- Purpose: the handle of a cable cutter that stays still while the other is squeezed toward it.
- Datum: x = 0 is the side facing the other handle, y = 0 the grip's mouth, y up toward the blades.
- Two stepped dowels locate it, at (21.41, 34.45) and (13.38, 14.15): 8.47 mm diameter at the front, 6.97 mm at the rear.
- Room between the frame plates: 14.5 mm; the rear face sits on the back plate.
- Grip: soft socket 117 mm deep, 13.6 mm thick, 17.6 mm wide at the mouth and 15.6 mm at the end. It must not slide off.
- The other handle turns about (-26.5, 36.7). Its shoulder must stop here along a line 23.5° below x, 27.5 to 33 mm from that pivot.
- A 3 × 3.5 mm spring guide slides through at (0, 9.5), tilted up to 14°. Its 8.5 mm spring pushes here with up to 40 N.
- Hand force: 410 N at y = -94.
- Outdoor use; 10,000 a year.

A channel folded from 2 mm C45 gives a stiff shank, two cheeks for the dowels and a web for the spring. It is 14 mm wide, which leaves 0.5 mm in the frame. Bending at the grip's mouth is 410 N × 94 mm = 39 Nm, about 150 MPa in the section.

The dowels are 21.8 mm apart and take up to about 2.4 kN each during a cut. When the full hand force squeezes the handles onto their stop, the shoulder adds 410 N × 131 mm / 30 mm = 1.8 kN, and the lower dowel takes about 3.7 kN. On the two cheeks' 31 mm² that is about 120 MPa, which the steel bears easily. Each cheek has its own hole size, 8.5 mm in front and 7 mm at the rear, to suit the step. The holes are drilled after folding, so that they line up. The steel is hardened to 42 HRC and the bores are ground. The handle is then blackened and oiled against rust.

Both cheeks carry the stop shoulder, so the stop load is shared. The web has a 5.4 mm hole, which lets the tilted guide slide and still gives the spring a seat.

The shank narrows by 1° in all and is 0.2 mm a side larger than the socket. Two pairs of 0.8 mm barbs on the open edges bite into the soft wall.

The part in CadQuery (millimetres):

```python
"""Fixed handle."""

from math import radians, tan
import cadquery as cq


def within(place, point):
    """Where a point of the whole tool's layout, measured from the blades' pivot, lies in the plan of the piece at place."""
    x, y, _ = (place.inverse * cq.Location(point)).toTuple()[0]
    return cq.Vector(x, y)


PIVOT = cq.Vector(7.5, -93)
SCREWS = [cq.Vector(-13.5, -84.5), cq.Vector(55.5, -94), cq.Vector(48, -114.5)]
SLEEVE_D = 8.5
SPIGOT_D = 7
SEAT = 2.5
SHEET, CHANNEL_W, FOLD_R = 2, 14, 3
FOLD = FOLD_R + SHEET
SHANK_W, SHANK_L, SHANK_DRAFT = 18, 116, 0.5
BARBS, BARB_H, BARB_L = (100, 60), 0.8, 4  # depths at which they bite into the grip
FIXED_AT = cq.Location((35, -129, CHANNEL_W / 2 - SEAT), (0, 0, 1), 1.5)
FIXED_WEB_TOP = 17
STOP_ANGLE, STOP_FROM, STOP_TO = -22, 27.5, 33  # about the handle pin: where the handles' shoulders meet when shut
GUIDE_HOLE, GUIDE_HOLE_D = 9.5, 5.4  # in the fixed handle's web
FIXED_HOLES = [within(FIXED_AT, at) for at in SCREWS[1:]]


def corner(point, radius=0):
    return (point.x, point.y, radius)


def placed(place, *corners):
    return [(*(place * cq.Location((x, y, 0))).toTuple()[0][:2], radius) for x, y, radius in corners]


def rounded(corners):
    """A sketch from corners (x, y) or (x, y, radius)."""
    points = [c[:2] for c in corners]
    sketch = cq.Sketch().polygon(points + points[:1])
    for x, y, *radius in corners:
        if radius and radius[0] > 0:
            sketch = sketch.reset().vertices(cq.selectors.NearestToPointSelector((x, y, 0))).fillet(radius[0])
    return sketch.reset()


def shank_width(depth):
    """From the channel's web to its open edges, at a depth in the grip."""
    return SHANK_W - 2 * depth * tan(radians(SHANK_DRAFT))


def shank_edge(web, mouth):
    """A cheek's open edge inside the grip, from its end upward; the barbs' ramps face the end."""
    barbs = [point for depth in BARBS for point in ((0, depth + BARB_L), (BARB_H, depth + 0.5), (0, depth))]
    return [(web + shank_width(SHANK_L), mouth - SHANK_L, 3), *[(web + shank_width(depth) + out, mouth - depth) for out, depth in barbs]]


def fixed_cheek():
    upper, lower = FIXED_HOLES
    stop = FIXED_AT.inverse * cq.Location(PIVOT) * cq.Location((0, 0, 0), (0, 0, 1), STOP_ANGLE)
    shoulder = placed(stop, (STOP_FROM, 6, 2), (STOP_FROM, 0, 1), (STOP_TO + 1.5, 0, 1))
    return rounded([
        (FOLD, -SHANK_L),
        *shank_edge(0, 0),
        (SHANK_W, 0, 10),
        corner(lower + cq.Vector(7, -4), 10),
        corner(upper + cq.Vector(8.5, 6.2), 6),
        corner(upper + cq.Vector(-3, 6.2), 6),
        corner(upper + cq.Vector(-11, -3.8), 5),
        *shoulder,
        (FOLD, FIXED_WEB_TOP),
    ])


def channel(bottom, top, cheek, holes):
    """A web at x = 0, folded to two cheeks, with holes through both."""
    outer, inner = CHANNEL_W / 2, CHANNEL_W / 2 - SHEET
    straight = outer - FOLD
    handle = (
        cq.Workplane("XZ", origin=(0, top, 0))
        .moveTo(0, -straight)
        .lineTo(0, straight)
        .radiusArc((FOLD, outer), FOLD)
        .lineTo(FOLD, inner)
        .radiusArc((SHEET, straight), -FOLD_R)
        .lineTo(SHEET, -straight)
        .radiusArc((FOLD, -inner), -FOLD_R)
        .lineTo(FOLD, -outer)
        .radiusArc((0, -straight), FOLD)
        .close()
        .extrude(top - bottom)
    )
    for z in (inner, -outer):
        handle = handle.union(cq.Workplane("XY", origin=(0, 0, z)).placeSketch(cheek).extrude(SHEET))

    points = [(at.x, at.y) for at in holes]
    spigots = cq.Workplane("XY").pushPoints(points).circle(SPIGOT_D / 2).extrude(-CHANNEL_W)
    sleeves = cq.Workplane("XY").pushPoints(points).circle(SLEEVE_D / 2).extrude(CHANNEL_W)
    return handle.cut(spigots).cut(sleeves)


guide_hole = cq.Workplane("YZ").center(GUIDE_HOLE, 0).circle(GUIDE_HOLE_D / 2).extrude(FOLD)

result = channel(-SHANK_L, FIXED_WEB_TOP, fixed_cheek(), FIXED_HOLES).cut(guide_hole)
```
